A carrier in a walking toy moves round a 3 mm circle in any heading, but must never rotate about the vertical. Please design the guide that allows the one and stops the other.

The datum is the middle of a fixed, level steel pin, 2 mm across, with 26 mm free between its end supports. The floor lies 2.8 mm below the pin's axis. Two upright round prongs hang from the carrier, 14.5 mm to each side along the pin. They are 2.2 mm thick at 9.5 mm above the pin and taper slightly downward. They travel 3 mm each way, along the pin, across it and vertically, and their tips dip to 2.5 mm above the pin's axis.

Friction tries to turn the carrier with up to 6 N·mm. The rate is 80 cycles a minute, greased. It must never jam. We build 100,000 toys a year, with one guide in each.

One piece gives both freedoms: it slides along the pin and rocks about it. Jaws on both prongs then stop rotation, with only 6 N·mm / 29 mm = 0.2 N on each.

The danger is jamming, since the prongs push 9.5 mm above the pin. The hub is therefore 19.6 mm long. It would lock only with a friction coefficient near 19.6 / (2 × 9.5) = 1, far above greased acetal on steel. It still has 3.2 mm to slide at each end.

For 3 mm of cross travel the fork rocks asin(3/9.5) = 18°, while the prongs stay upright. The jaws are thus narrowest in the middle, 2.4 mm, and flare by about 20° above and below. They open outward, and the arms stay inboard of the dipping tips.

It is moulded in acetal. The 3.8 mm hub clears the floor, and its bore is 2.1 mm. Two slides form bore and jaws from the ends.

The part in build123d (millimetres):

```python
"""Long fork."""

from math import radians, tan
from build123d import *

DRAFT = 0.7
RUN = 0.2
LEAD_IN = 0.3
PIN_BORE = 2.1
PRONG, FORK_Z, FORK_EYE_Z, FORK_HUB_R = 2.2, 25.2, 34.7, 1.9
LONG_FORK = (14.5, 2, 9.8, 29)
X = Vector(1, 0, 0)
CUT = Mode.SUBTRACT


def post(at, way, d, length, draft=DRAFT):
    """A round boss, peg or core pin, d across at its start; it narrows by the draft."""
    plane, tip = Plane(at, z_dir=way), d / 2 - length * tan(radians(draft))
    return Solid.make_cone(d / 2, tip, length, plane) if draft else Solid.make_cylinder(d / 2, length, plane)


def rib(x0, x1, y0, y1, z0, z1, along="z", draft=DRAFT):
    """A block that narrows by the draft from the first to the second figure of the axis named."""
    spans, k = [(x0, x1), (y0, y1), (z0, z1)], "xyz".index(along)
    (a0, a1), (b0, b1) = (sorted(spans[(k + i) % 3]) for i in (1, 2))
    ends = []
    for level, less in zip(spans[k], (0, abs(spans[k][1] - spans[k][0]) * tan(radians(draft)))):
        corners = [(level, a0 + less, b0 + less), (level, a1 - less, b0 + less), (level, a1 - less, b1 - less), (level, a0 + less, b1 - less)]
        ends.append(Wire.make_polygon([[c[(i - k) % 3] for i in range(3)] for c in corners]))
    return Solid.make_loft(ends, ruled=True)


def turned(points, plane=Plane.XY):
    """A solid of revolution about the plane's z axis from (radius, height) corners."""
    return plane.location * Solid.revolve(Face(Wire.make_polygon([(r, 0, z) for r, z in points])), 360, Axis.Z)


def pin_hole(at, way, d, deep):
    """A pin's or peg's straight seat, with a lead-in."""
    return turned([(0, 0), (d / 2 + LEAD_IN, 0), (d / 2, LEAD_IN), (d / 2, deep), (0, deep)], Plane(at, z_dir=way))


def both_sides(half):
    """The corners of a symmetric outline, from those with positive y."""
    return [*half, *[(x, -y) for x, y in reversed(half) if y]]


def fork_notch(x):
    """The room between two jaws, narrowest in the middle, so that the fork may lean on the prong. It opens toward +x."""
    high, throat = FORK_EYE_Z - FORK_Z, (PRONG + RUN) / 2
    corners = both_sides([(high - 1.2, throat + 0.45), (high, throat), (high + 1.2, throat + 0.45)])
    return Solid.extrude(Face(Wire.make_polygon([(x - throat, y, z) for z, y in corners])), (6, 0, 0))


def guide_fork(x, _, hub, __):
    """It rocks and slides on a steel pin, and its jaws keep a carrier from turning. The prongs push it at 0.5 hub lengths above the pin, so it can't jam."""
    high, floor = FORK_EYE_Z - FORK_Z, x - (PRONG + RUN) / 2
    foot = min(hub, floor)
    with BuildPart() as fork:
        with BuildSketch(Plane.XZ):
            Polygon((foot - 3.6, 0), (foot, 0), (foot, high - 5.5), (floor, high - 2), (floor, high), (floor - 1.5, high), (foot - 3.2, high - 5), align=None)
        extrude(amount=1.2, both=True, taper=DRAFT)
        add([rib(floor - 1.5, x + 1, 0, side * 2.5, high - 0.8, high + 0.8, "y") for side in (1, -1)])
        add(fork_notch(x), mode=CUT)
        mirror(about=Plane.YZ)
        add(post((-hub, 0, 0), X, 2 * FORK_HUB_R, 2 * hub, 0))
        add([pin_hole((side * hub, 0, 0), -side * X, PIN_BORE, hub) for side in (1, -1)], mode=CUT)
    return fork.part


result = guide_fork(*LONG_FORK)
```
